A gearbox on a sliding plate drives a pinion along a rack. Fitters have to push the plate toward the rack in fine steps to set the tooth play, and hold it there while they clamp it.

- The plate is 300 mm wide and 20 mm thick, and slides on a flat deck. Push on its rear edge, evenly on both sides of the middle.
- It needs about 3 mm of adjustment either way.
- If the clamps slip, the teeth push the plate back with 4.6 kN.
- The deck is 30 mm steel and may be tapped.
- Free room behind the plate: 320 mm wide, 90 mm deep.
- Adjusted with hand tools, from behind. One for each machine, 60 machines a year.

Two screws, one near each end of the plate, push it evenly and can also square it up. This part is the fixed nut for both: a 240 mm length of 24 mm square S235 bar, drilled, tapped and zinc-plated.

The M10 jack threads run straight through, 200 mm apart and 12 mm above the deck, so their tips meet the 20 mm edge close to its middle. Two 11 mm holes, 140 mm apart, take the M10 screws that hold the bar down. They stand inboard of the jack screws, so the two sets of holes don't cross.

Each jack screw may carry 2.3 kN at 30 mm from its holding screw, which bends the bar with 69 Nm. Across the 11 mm hole the section modulus is 2,080 mm³, so the stress is 33 MPa. Friction must hold the bar against 4.6 kN; at a coefficient of 0.12 that takes 19 kN of preload in each screw.

The part in CadQuery (millimetres):

```python
"""Jack bar."""

import cadquery as cq

CLEARANCE = {3: 3.4, 4: 4.5, 5: 5.5, 6: 6.6, 8: 9, 10: 11, 12: 13.5, 16: 17.5}
JACK_BAR = (240, 24, 24)

JACK_BAR_HOLES = [(-70, 0), (70, 0)]
JACK_HOLES = [(-100, 0), (100, 0)]

bar = (
    cq.Workplane("XY")
    .box(*JACK_BAR, centered=(True, True, False))
    .faces(">Z")
    .workplane(origin=(0, 0, 0))
    .pushPoints(JACK_BAR_HOLES)
    .hole(CLEARANCE[10])
    .faces(">Y")
    .workplane(origin=(0, 0, JACK_BAR[2] / 2))
    .pushPoints(JACK_HOLES)
    .hole(10)
)

result = bar
```
